At the nose of a small robot car a 9 g servo turns a sensor head, and this part backs up the deck where the servo hangs. The servo's body is 22.8 x 12.2 mm and drops through a 23.3 x 12.7 opening in the 3 mm acrylic deck. Its ears lie on top, with M2 screws 27.8 mm apart on the body's long centre line, and its fixed lead, three 1.3 mm wires side by side, leaves the rear end of the body 11.9 mm below the ears, so it has to pass the opening with the body, for which the deck has a notch 4.6 mm wide and 1.4 mm deep at the opening's rear end. With the middle of the body as datum, the deck also has two M3 holes 20 mm apart along the car, 21.5 mm to the left. The servo stalls at 0.12 N m, and the head gets knocked against walls. Production is 4,000 a year.

The ear screws sit close to the ends of the deck's opening, where 3 mm of acrylic alone has to take every knock on the head. A second 3 mm sheet under the ears doubles the thickness there and carries part of the load to two more screws. At stall the servo pushes on each ear screw with only 120 / 27.8 = 4.3 N, so knocks matter more than torque.

It is a flat shape, laser cut from clear acrylic, 36 x 36 mm with 3 mm corners. The window repeats the deck's 23.3 x 12.7 mm. Its ends run out into 2.4 mm keyholes for the ear screws, and a notch 4.6 mm wide at the rear lets the lead past. The narrowest edge, beyond a keyhole, is 2.9 mm.

The plate reaches left to the deck's two M3 holes, where one slot, 28.5 x 3.4 mm, takes both screws.

The model, in CadQuery:

```python
"""Servo plate. The middle of the servo's body is at x = -89.7, y = 0, as x and y count from the middle of the car.
The nose points to -x, the car's left is -y, and the plate's underside is z = 0."""

import cadquery as cq

M3_CLEAR = 3.4
M2_CLEAR = 2.4
DECK_T = 3
PAN_X = -95
SERVO_L = 22.8
SERVO_W = 12.2
SERVO_AXIS = 6.1
SERVO_PITCH = 27.8
SERVO_PLAY = 0.5
SERVO_MID = SERVO_L / 2 - SERVO_AXIS
NOTCH_W, NOTCH_L = 4.6, 1.4  # lets the servo's fixed lead pass, folded flat against the body's end
PLATE_L, PLATE_LEFT, PLATE_RIGHT, PLATE_R = 36, -26.5, 9.5, 3
SLOT_Y = -21.5
SLOT_L = 28.5


def servo_window():
    """Window for the servo's body, with a keyhole for each ear screw and a notch for its lead."""
    middle = cq.Workplane("XY", origin=(PAN_X + SERVO_MID, 0, 0))
    body = middle.rect(SERVO_L + SERVO_PLAY, SERVO_W + SERVO_PLAY).extrude(DECK_T)
    keyholes = middle.slot2D(SERVO_PITCH + M2_CLEAR, M2_CLEAR).extrude(DECK_T)
    notch = (
        middle.center((SERVO_L + SERVO_PLAY) / 2, 0)
        .rect(2 * NOTCH_L, NOTCH_W)
        .extrude(DECK_T)
        .edges("|Z")
        .fillet(0.4)
    )
    return body.union(keyholes).union(notch)


slot = (
    cq.Workplane("XY", origin=(PAN_X + SERVO_MID, SLOT_Y, 0))
    .slot2D(SLOT_L, M3_CLEAR)
    .extrude(DECK_T)
)

plate = (
    cq.Workplane("XY", origin=(PAN_X + SERVO_MID, (PLATE_LEFT + PLATE_RIGHT) / 2, 0))
    .rect(PLATE_L, PLATE_RIGHT - PLATE_LEFT)
    .extrude(DECK_T)
    .edges("|Z")
    .fillet(PLATE_R)
    .cut(slot)
    .cut(servo_window())
)

result = plate
```
